The overload strip of a motor breaker makes too little heat of its own. Design the element that warms it with the motor's current. Heights are from the strip's root.

- The strip is 0.6 x 6 mm. A glass sleeve, 1.2 x 6.6 mm outside, covers it from 0.8 to 11.9 mm; above that it is bare to 13.7 mm.
- Current arrives by a flexible lead 1.7 mm up, 3.3 mm to the side of the strip's middle plane and about 5 mm from the middle of its width. It must pass into the strip above the sleeve.
- Heat wanted: about 1.7 W at 4 A.
- A short circuit lets through up to 5,500 A²s (estimate, to be tested). The element must not melt.
- The strip must stay free to bend.
- A live terminal stands 6.5 mm from the middle of the strip's width, the chamber walls 6 mm either side of its middle plane. The strip's steel bracket ends at the root and may not be touched.
- Three per breaker, 1,500,000 a year.

For 1.7 W at 4 A the element needs about 0.105 Ω, and the short circuit decides how thick it must be. In nichrome 1.3 mm thick, 5,500 A²s gives a rise of 1.1e-3 x 5,500 / (1.33² x 3.8e-3), about 900 K. Wire of 1.1 mm would rise by some 1,760 K and melt.

A sleeve of ordinary glass fibre is not safe at that heat. Even from cold the 1.3 mm wire passes 900 °C, and such glass softens at about 840 °C. Turns could then sink through to the strip, which would get too little heat and trip late. So I ask the sleeve's designer for silica fibre with the same 0.3 mm wall, and the breaker must not be built without it. Silica softens only above 1,600 °C, while the wire reaches about 1,100 °C even if it starts at 200 °C. The winding is drawn for that wall.

At 1.3 mm the resistance takes 127 mm of wire: 1.1 x 0.127 / 1.33 = 0.105 Ω. I wind that as six flat turns which lie against the sleeve's faces and slip over it from above. The pitch is 1.75 mm, so 0.45 mm of air separates the bare wires on each face. At the strip's edges the wire turns in half circles, which stay 1.5 mm from the terminal.

The last leg steps in by the sleeve's 0.3 mm and lies on the bare strip, where it is welded. The lower end turns out sideways to meet the lead, 1 mm above the bracket. Only the upper end is fixed to the strip, so the winding does not brace it against bending.

The part in CadQuery (millimetres):

```python
"""Heater. The strip's root is at z = 22.4, its middle plane at x = 0 and the middle of its width at y = -21.5."""

from math import hypot, sqrt
import cadquery as cq

bimetal_y = -21.5
bimetal_w = 6
bimetal_t = 0.6
sleeve_t = 0.3  # to be silica fibre: ordinary glass softens under the wire in a short circuit
heater_d = 1.3
heater_turns = 6
heater_pitch = 1.75
heater_tail = (4.2, -16, 24.1)


def span(size, middle=0):
    return middle - size / 2, middle + size / 2


def line(a, b):
    return cq.Edge.makeLine(cq.Vector(a), cq.Vector(b))


def arc(a, b, c):
    return cq.Edge.makeThreePointArc(cq.Vector(a), cq.Vector(b), cq.Vector(c))


bimetal_edges = span(bimetal_w, bimetal_y)


def heater_path():
    """A flat winding that climbs round the bimetal's edges; its last leg is welded on above the sleeve."""
    x, edges, (_, tail_y, low) = bimetal_t / 2 + sleeve_t + heater_d / 2, bimetal_edges, heater_tail
    r = hypot(x, heater_pitch / 4)
    legs = [(x * (-1) ** k, low + k * heater_pitch / 2) for k in range(2 * heater_turns)]
    legs.append((x - sleeve_t, legs[-1][1] + 2 * sqrt(r ** 2 - (x - sleeve_t / 2) ** 2)))

    # the tail bends into the first leg
    bend_start = (x + r, tail_y, low)
    bend_middle = (x + r - r / sqrt(2), tail_y - r + r / sqrt(2), low)
    bend_end = (x, tail_y - r, low)
    parts = [
        line(heater_tail, bend_start),
        arc(bend_start, bend_middle, bend_end),
        line(bend_end, (x, edges[0], low)),
    ]
    for k, ((x0, z0), (x1, z1)) in enumerate(zip(legs, legs[1:])):
        y = edges[k % 2]
        parts.append(arc((x0, y, z0), ((x0 + x1) / 2, y - r * (-1) ** k, (z0 + z1) / 2), (x1, y, z1)))
        parts.append(line((x1, y, z1), (x1, edges[1 - k % 2], z1)))
    return cq.Wire.assembleEdges(parts)


path = heater_path()
heater = (
    cq.Workplane(cq.Plane(origin=heater_tail, xDir=(0, 1, 0), normal=(-1, 0, 0)))
    .circle(heater_d / 2)
    .sweep(path, transition="transformed")
)

result = heater
```
